A carrier's load deck is a 3 mm steel plate, 565 mm wide, that slopes by 2.5 degrees along its length. It rests on two upright side plates, whose inner faces are 559 mm apart, and needs cross supports between them, 330 mm apart. Design that support; three go under each deck, so 300 a year.

The deck carries 260 kg. Assume that all of it may stand over one support, spread along its length. At the rearmost place, the hull's rim lies only 38 mm below the deck's underside, and the support passes over it. Everything there is welded steel, painted as one. The space below is the closed inside of the hull, where dew can form.

It is a beam of 559 mm between the side plates. I use 25 mm square tube with a 1.5 mm wall, in mild steel, sawn square and welded to both plates and the deck. At the rearmost place it leaves 13 mm to the rim.

The whole load on one bearer is 2,550 N, and the moment 2,550 × 559 / 8 = 178 N m. The tube's section modulus is about 1,006 mm³, so it sees 177 MPa of its 235. A jolt of 1.3 g would bring the bare tube to yield. Beyond that it relies on the deck, which is welded along its top and works with it, and on the load being spread over more than one bearer.

The ends are welded shut, so a 4 mm vent in one side wall, at mid-length, lets air out during welding and painting.

CAD program (CadQuery, mm):

```python
"""Deck bearer."""

import cadquery as cq

CAGE_W = 615
TUBE = 25
TUBE_WALL = 1.5
TUBE_R = 2
DECK_W = CAGE_W - 2 * TUBE
DECK_T = 3
BEARER_L = DECK_W - 2 * DECK_T
VENT_D = 4

bore = (
    cq.Workplane("XY")
    .box(BEARER_L, TUBE - 2 * TUBE_WALL, TUBE - 2 * TUBE_WALL)
    .edges("|X")
    .fillet(TUBE_R - TUBE_WALL)
)
vent = cq.Workplane("XZ", origin=(0, TUBE / 2, 0)).circle(VENT_D / 2).extrude(TUBE / 4, both=True)

result = (
    cq.Workplane("XY")
    .box(BEARER_L, TUBE, TUBE)
    .edges("|X")
    .fillet(TUBE_R)
    .cut(bore)
    .cut(vent)
)
```
